- Half of one girder in an overhead runway. Two girders run side by side, and a carriage with a robot arm rides between them.
- Each girder is 9 m long and made of two equal lengths, joined end to end.
- Cross ties hold it from above every 1,750 mm.
- Heights from the girder's underside: a guide-rail pad, 60 mm high, is centred at 80 mm on the inner side; a rack pad, 30 mm high, at 266 mm. Both need flat support over their full height.
- Rolling load on one girder: 9.8 kN, at worst midway between ties. Sag there under 0.2 mm.
- Pads, ties and brackets are welded on.
- Indoor paint booth with solvent vapour.
- 160 a year.

The pads set the depth. The rack pad's upper edge is 281 mm above the underside, and a 300 mm box with 16 mm corners stays flat up to 284 mm. A 250 mm section would leave the rack in the air. Rolled corners vary, though: with an 8 mm wall they may reach 24 mm, and the flat then ends at 276 mm, 5 mm short of the pad's edge. The box must therefore be ordered with corners of 19 mm at most.

I take rolled box, 300 × 150 × 8 mm in S355, sawn to 4,500 mm. A closed section resists the twist from loads on its inner side, and everything can be welded to its flat walls. Its second moment is about 7.8 × 10⁷ mm⁴. With 9.8 kN in the middle of 1,750 mm the moment is 4.3 kN m, the stress 8 MPa and the sag 0.07 mm. The low stress also lets the butt joint lie between two ties.

The beam has no holes. Whatever needs a thread or a true face gets its own pad, which can be machined after welding.

The part in OpenSCAD (millimetres):

```openscad
// Beam. It runs along +Y from y = 0; the section is centred on the origin, so the underside is at z = -150.

$fn = 96;

BEAM_W = 150;
BEAM_H = 300;
BEAM_R = 16;
BEAM_WALL = 8;
BEAM_L = 4500;

module oblong(w, h, radius) {
    offset(r = radius)
        square([w - 2 * radius, h - 2 * radius], center = true);
}

module box_section(w, h, wall, radius) {
    difference() {
        oblong(w, h, radius);
        oblong(w - 2 * wall, h - 2 * wall, radius - wall);
    }
}

module beam() {
    rotate([-90, 0, 0])
        linear_extrude(height = BEAM_L)
            box_section(BEAM_W, BEAM_H, BEAM_WALL, BEAM_R);
}

beam();
```
